- Holds the telescope drive at a crane arm's tail, on the beam's right side. A matching plate stands on the left. Mass here helps to balance the arm.
- Datum: tilt axis; y rearward, z up, mm.
- Beam: M8 at z 165 (y 1410, 1470, 1530, 1620) and −52 (1410, 1530, 1580).
- Drum bearing, 47 × 12: y 1560, z 50.
- Motor: y 1500, z −159; boss 50, four M6 on a 70 circle; 26 N m.
- Sheave axle, 25 diameter, M10: y 1580, z 219; 1.7 kN.
- Belt tensioner, M8: y 1445, z −42.5.
- Handrail peg, M10: y 1618, z −62.
- Belt cover, M5: (1470, 112), (1585, −115), (1432, −120).
- End plate at y 1640: M8 at z −120, −10, 110, 225. Bottom guard, along z −240 to y 1545, then up at 45° to the end plate: M5 at y 1410, 1520.
- 12 a year.

Since mass at the tail is useful, this plate is steel: 20 mm S235, about 16 kg at 1.5 m behind the tilt axis. Aluminium would need ballast added.

The outline joins the drive's points and little more. It spans y 1390 to 1640, rises to z 245 only round the sheave axle, and reaches down to z −240 below the motor. The lower rear corner is cut at 45°.

Twenty millimetres also lets the rear and bottom edges take threads. It gives the drum bearing its full 12 mm from outside, with 8 mm left as a shoulder round a 40 mm hole. The sheave axle sits 8 mm deep from inside, and its countersunk screw bears on the remaining 12 mm.

The profile is laser-cut, and the screw holes are made in a jig. The plate is then screwed down and its bearing and axle seats are bored from both faces, so that they lie true to the holes that place it on the beam.

The model, in CadQuery:

```python
"""Right rear plate."""

import math
import cadquery as cq

CLEARANCE = {6: 6.6, 8: 9, 10: 11}
BEARINGS = {"6005": (25, 47, 12)}
PRESS = 0.02  # of a bearing in a seat that holds it alone, N7
OUTER_X = 97
OUTER_Y = 1640
AXLE_SEAT = 8
TOP_AXLE = 25
SHEAVE_R = 40
OUTER_GAP_Z = 179
TOP_SHEAVE_Z = OUTER_GAP_Z + SHEAVE_R
REAR_SHEAVE_Y = 1580
REAR_PLATE_T, REAR_PLATE_Y = 20, 1390
DRUM_AT = (1560, 50)
MOTOR_AT = (1500, -159)
MOTOR_BOSS = 50
IDLER_AT, ECCENTRICITY = (1445, -40), 2.5  # the belt is 760 long
DRIVE_GUARD = [(REAR_PLATE_Y, -240), (1545, -240), (OUTER_Y, -145)]
RAIL_Z = -62
RAIL_END_Y = 1618
CASE_T = 2
REAR_FACE = OUTER_X + REAR_PLATE_T
MIDDLE_X = -(OUTER_X + REAR_PLATE_T / 2)
COVER_LUGS = [(1470, 112), (1585, -115), (1432, -120)]


def polar(r, angle, about=(0, 0)):
    return about[0] + r * math.cos(math.radians(angle)), about[1] + r * math.sin(math.radians(angle))


def grid(us, vs):
    return [(u, v) for u in us for v in vs]


def on_outside(body, spots):
    """Spots (y, z) on the outer face, to drill towards +x."""
    face = cq.Workplane("ZY", origin=(-REAR_FACE, 0, 0))
    return body.copyWorkplane(face).pushPoints([(z, y) for y, z in spots])


def on_inside(body, spots):
    """Spots (y, z) on the inner face, to drill towards -x."""
    return body.copyWorkplane(cq.Workplane("YZ", origin=(-OUTER_X, 0, 0))).pushPoints(spots)


def countersunk(spots, d):
    """Clearance holes for countersunk screws of size d."""
    return spots.cskHole(CLEARANCE[d], 2 * 1.12 * d, 90)


plate = (
    cq.Workplane("YZ", origin=(-REAR_FACE, 0, 0))
    .polyline([*DRIVE_GUARD, (OUTER_Y, 245), (1550, 245), (1525, 185), (REAR_PLATE_Y, 185)])
    .close()
    .extrude(REAR_PLATE_T)
)
for y, z, radius in [(*DRIVE_GUARD[1], 1.5 * CASE_T), (1550, 245, 10), (1525, 185, 10), (REAR_PLATE_Y, 185, 6)]:
    plate = plate.edges(cq.selectors.NearestToPointSelector((MIDDLE_X, y, z))).fillet(radius)

# drum bearing and motor
plate = on_outside(plate, [DRUM_AT]).hole(40)
plate = on_outside(plate, [MOTOR_AT]).hole(MOTOR_BOSS)
seat_d = BEARINGS["6005"][1] - PRESS
plate = on_outside(plate, [DRUM_AT]).cskHole(seat_d, seat_d + 2 * 0.5, 90, depth=BEARINGS["6005"][2])

# countersunk screws: plate, axle, peg and motor
plate = countersunk(on_outside(plate, grid((1410, 1470, 1530, 1620), [165]) + grid((1410, 1530, 1580), [-52])), 8)
plate = countersunk(on_outside(plate, [(REAR_SHEAVE_Y, TOP_SHEAVE_Z)]), 10)
plate = countersunk(on_inside(plate, [(RAIL_END_Y, RAIL_Z)]), 10)
plate = countersunk(on_outside(plate, [polar(35, 45 + 90 * k, MOTOR_AT) for k in range(4)]), 6)
plate = on_inside(plate, [(REAR_SHEAVE_Y, TOP_SHEAVE_Z)]).hole(TOP_AXLE, AXLE_SEAT)

# tapped holes, and the core hole that runs on under the thread
plate = (
    plate.copyWorkplane(cq.Workplane("ZX", origin=(MIDDLE_X, OUTER_Y, 0)))
    .pushPoints(grid((-120, -10, 110, 225), [0]))
    .cboreHole(6.8, 8, 17, depth=21)  # end plate, M8
)
plate = (
    plate.copyWorkplane(cq.Workplane("YX", origin=(MIDDLE_X, 0, DRIVE_GUARD[0][1])))
    .pushPoints(grid((1410, 1520), [0]))
    .cboreHole(4.2, 5, 12, depth=14)  # drive guard, M5
)
plate = on_outside(plate, COVER_LUGS).cboreHole(4.2, 5, 10, depth=12)  # belt cover, M5
plate = on_outside(plate, [(IDLER_AT[0], IDLER_AT[1] - ECCENTRICITY)]).hole(8)  # eccentric, M8

result = plate
```
